- Closes the belt and gear case on a robot vacuum cleaner's brush head, keeps hair out and steadies a pulley's pin.
- Datum: brush axis in the plane of the case's rim; x forward, z up, depth outward, in mm.
- The rim's outside is a band round three circles: radius 10.5 at (0, 0), 12.8 at (24, 31.4) and 18.3 at (0, 12). Its wall is 1.5 thick there.
- Screw bosses with pilots for 2.2 mm screws: (−19.3, 10), (16, 2), (18, 44).
- The 3 mm steel pin at (0, 12) is pressed into the case and ends 1.4 outside the rim plane. The pulley's hub ends 0.2 inside it.
- Load on the pin's free end: about 8 N when the brush jams.
- A wheel housing stands 3.9 outside the rim plane, and the head swings past it.
- 50,000 a year.

The 3.9 mm beside the wheel housing has to hold the plate and its screw heads. A 2.2 mm pan head is 1.8 mm high, so I make the plate 1.7 mm thick and keep about 0.4 mm free.

The outline follows the case's rim, with a round ear over each screw boss. It is a flat moulding in ABS. The case already holds the pin's position, so the cover needs no glass-filled material.

A 3.05 mm hole takes the end of the pin. With the chamfers taken off, about 0.9 mm of it bears, and 8 N gives 8 / (3 x 0.9) = 3 MPa. That is little for ABS. The steel pin itself bends by less than 0.01 mm, but its seat in the case is short, and the hole keeps it from leaning there by more than the 0.05 mm of play. The smooth inner face also stops the pulley from moving outward by more than 0.2 mm.

CAD program (FreeCAD, mm):

```python
"""Gear cover. The brush axis is at (-6, 20) and y is up; z = 0 is the plane of the case's rim, and outward is -z."""

import math
import FreeCAD as App
import Part
from FreeCAD import Vector

ROLLER_Y = -6
ROLLER_Z = 20
BRUSH_MODULE = 0.8
BRUSH_PINION = 12
BRUSH_WHEEL = 18
PULLEY_AT = (ROLLER_Y, ROLLER_Z + BRUSH_MODULE * (BRUSH_PINION + BRUSH_WHEEL) / 2)
BRUSH_MOTOR_AT = (18, 51.4)
GEAR_COVER_SCREWS = [(-25.3, 30), (10, 22), (12, 64)]
CLEAR = {2.2: 2.4, 2.6: 2.8, 2.9: 3.2}
THICKNESS = 1.7


def polar(r, angle, about=(0, 0)):
    return Vector(about[0] + r * math.cos(math.radians(angle)), about[1] + r * math.sin(math.radians(angle)), 0)


def hull(*circles):
    """The band round circles (x, y, r) that are given anticlockwise."""
    pairs = list(zip(circles, circles[1:] + circles[:1]))
    ways = [math.degrees(math.atan2(b[1] - a[1], b[0] - a[0]) - math.acos((a[2] - b[2]) / math.dist(a[:2], b[:2]))) for a, b in pairs]
    edges = []
    for k, (a, b) in enumerate(pairs):
        turn = (ways[k] - ways[k - 1]) % 360
        edges.append(Part.Arc(*[polar(a[2], ways[k - 1] + turn * f, a) for f in (0, 0.5, 1)]).toShape())
        edges.append(Part.LineSegment(polar(a[2], ways[k], a), polar(b[2], ways[k], b)).toShape())
    return Part.Face(Part.Wire(edges))


def rod(r, spot):
    """A cylinder through the cover's thickness."""
    return Part.makeCylinder(r, THICKNESS, Vector(*spot, -THICKNESS))


def ear(r, spot):
    """A screw ear, with the cylinder's seam turned inward to the case."""
    angle = math.degrees(math.atan2(BRUSH_MOTOR_AT[1] - spot[1], BRUSH_MOTOR_AT[0] - spot[0]))
    solid = rod(r, spot)
    solid.rotate(Vector(*spot, 0), Vector(0, 0, 1), angle)
    return solid


def gear_case(grow=0):
    """Seen along the roller: x is forward, y is up, and the case opens toward -z."""
    band = hull((ROLLER_Y, ROLLER_Z, 8.9 + grow), (*BRUSH_MOTOR_AT, 11.2 + grow), (*PULLEY_AT, 16.6 + grow))
    return [band.extrude(Vector(0, 0, -THICKNESS)), rod(16.7 + grow, PULLEY_AT)]


band, round_end = gear_case(1.7)
cover = band.multiFuse([round_end] + [ear(2.4, spot) for spot in GEAR_COVER_SCREWS]).removeSplitter()

# Bore with a lead-in chamfer at the mouth
bore_r = 3.05 / 2
lead = 0.2
cover = cover.cut(rod(bore_r, PULLEY_AT))
cover = cover.cut(Part.makeCone(bore_r, bore_r + lead, lead, Vector(*PULLEY_AT, -lead)))

for spot in GEAR_COVER_SCREWS:
    cover = cover.cut(rod(CLEAR[2.2] / 2, spot))

result = cover
Part.show(result)
```
